The last joint of a robot arm turns its tool through this piece, with up to 36 N m, and 1,000 are needed a year. With the joint housing's 81 mm end face at 0 and the tool on the minus side, the gear's 50 mm output ring ends at +4 mm and is held by eight M3 screws on a 44 mm circle, a lip seal in the housing runs on 62 mm between +0.5 and +4.5 mm, and a 12 mm hollow shaft and a 28 × 4 mm grease seal press in from the gear's side. The tool flange meets it at −9.5 mm, 81 mm across with a 62.4 mm bore, eight M3 screws on a 72 mm circle, the first at 22.5°, and a 3 mm locating pin at 0°; the wires leave through a soft 15.6 mm plug in the centre, and that seam must keep out splashes.

Every interface lies on one axis, so the ring is turned from 6061-T6, drilled and anodised.

A web 7 mm thick carries the torque. Each gear screw takes 36 / (0.022 × 8) = 205 N. A dish 51 mm wide gives the 5.5 mm screw heads room. Towards the gear, a 62 mm hub serves as the seal's track, and its lip reaches 2 mm over the gear's ring to centre it.

The visible rim is 81 mm across and 9 mm high, and turns 0.5 mm clear of the housing. Its M3 holes are 6.8 mm deep and blind, so splashes can't follow them. The tool flange's screws carry 36 / (0.036 × 8) = 125 N each.

A pilot 62.32 mm across and 6 mm long centres the flange, with a groove for a 1.5 mm O-ring halfway along. In the centre, a 15 mm seat grips the wire plug, and a narrow land behind it stops the shaft.

CAD program (FreeCAD, mm):

```python
"""Tool ring. The last joint's output flange, whose rim shows above the tool flange."""

import math
import FreeCAD as App
import Part
from FreeCAD import Vector

SEAM_PLAY = 0.08
PRESS = 0.02
LEAD_IN = 0.5
M3 = 3
M3_CLEAR = 3.4
GAP = 0.5  # between two links that turn
GROOVE_WIDTH = 2
GROOVE_DEPTH = 1.2
PIN_D = 3
PIN_LENGTH = 8
PIN_PROUD = 3.5
NAVE_FRONT, SHAFT_FRONT, WEB_FRONT, GEAR_FRONT, HUB_END = -10, -6, -3, 4, 6  # output flange: its nave, the stop for the shaft, its web, and the end of its hub
LINER_SEAT = 3
SEAL_WIDTH = 4


class JointSize:
    """The sizes of one joint; z = 0 is the housing's output face."""

    def __init__(self, d, gear_d, spline_circle, spline_screws, seal_d, tube_bore, tube_seat):
        self.d, self.seal_d = d, seal_d
        self.spline_circle, self.spline_screws = spline_circle, spline_screws
        self.tube_bore, self.tube_seat = tube_bore, tube_seat
        self.spline_d = gear_d - 20
        self.hub_d, self.dish_d = gear_d - 8, spline_circle + 7
        self.liner_d, self.nave_d = tube_bore + 5, tube_bore + 10


SMALL = JointSize(d=81, gear_d=70, spline_circle=44, spline_screws=8, seal_d=28, tube_bore=10, tube_seat=12)
TOOL_SEAM = -9.5
TOOL_ROOM = 62.4
TOOL_PILOT = 6
TOOL_SCREWS = 8
TOOL_SCREW_CIRCLE = 72
TOOL_SCREW_THREAD = 6.8


def half_section(*corners):
    """The half section of a round piece, to revolve about Z. Corners are (diameter, z) or (diameter, z, chamfer)."""
    spots, points = [Vector(c[0] / 2, 0, c[1]) for c in corners], []
    for k, (corner, spot) in enumerate(zip(corners, spots)):
        neighbours = (spots[k - 1], spots[(k + 1) % len(spots)])
        points += [spot + (other - spot).normalize() * corner[2] for other in neighbours] if len(corner) > 2 else [spot]
    return Part.Face(Part.makePolygon(points + [points[0]]))


def polar(r, angle, z=0):
    return Vector(r * math.cos(math.radians(angle)), r * math.sin(math.radians(angle)), z)


def spaced(count):
    """Angles of a screw circle; 0, where the clocking pin sits, lies between two of them."""
    return [360 * (k + 0.5) / count for k in range(count)]


def around(r, angles, z=0):
    return [polar(r, a, z) for a in angles]


def sealing_land(bore, mouth, way, length, row):
    """Corners of a spigot's tip, with the O-ring's groove; lengths count from its root at z = mouth."""
    d, root, near, far = bore - SEAM_PLAY, bore - 2 * GROOVE_DEPTH, row - GROOVE_WIDTH / 2, row + GROOVE_WIDTH / 2
    return [(d, mouth + way * near), (root, mouth + way * near), (root, mouth + way * far), (d, mouth + way * far), (d, mouth + way * length, LEAD_IN)]


def flange_hub(j, front):
    """Corners of an output flange from its front face through the dish, the seats of liner (here the wire plug), shaft and grease seal and the gear's pilot to the output seal's track."""
    liner, seal, land = NAVE_FRONT + LINER_SEAT, GEAR_FRONT - SEAL_WIDTH, j.tube_bore + 0.6  # the land lies back from the cables
    return [(j.dish_d, front, LEAD_IN), (j.dish_d, WEB_FRONT), (j.nave_d, WEB_FRONT), (j.nave_d, NAVE_FRONT), (j.liner_d, NAVE_FRONT, 0.3), (j.liner_d, liner), (land, liner),
            (land, SHAFT_FRONT), (j.tube_seat, SHAFT_FRONT), (j.tube_seat, seal, 0.3), (j.seal_d, seal), (j.seal_d, GEAR_FRONT, LEAD_IN), (j.spline_d, GEAR_FRONT),
            (j.spline_d, HUB_END, LEAD_IN), (j.hub_d, HUB_END, 0.8), (j.hub_d, -GAP)]


j, front = SMALL, TOOL_SEAM - TOOL_PILOT
section = half_section(*flange_hub(j, front), (j.d, -GAP, 0.3), (j.d, TOOL_SEAM, 0.2), (TOOL_ROOM - SEAM_PLAY, TOOL_SEAM),
                       *sealing_land(TOOL_ROOM, TOOL_SEAM, -1, TOOL_PILOT, TOOL_PILOT / 2))
ring = section.revolve(Vector(0, 0, 0), Vector(0, 0, 1), 360)

holes = [Part.makeCylinder(M3_CLEAR / 2, 2 * GEAR_FRONT, p)
         for p in around(j.spline_circle / 2, spaced(j.spline_screws), -GEAR_FRONT)]
holes += [Part.makeCylinder(M3 / 2, TOOL_SCREW_THREAD, p)
          for p in around(TOOL_SCREW_CIRCLE / 2, spaced(TOOL_SCREWS), TOOL_SEAM)]
holes.append(Part.makeCylinder((PIN_D - PRESS) / 2, PIN_LENGTH - PIN_PROUD, polar(TOOL_SCREW_CIRCLE / 2, 0, TOOL_SEAM)))

result = ring.cut(holes)
Part.show(result)
```
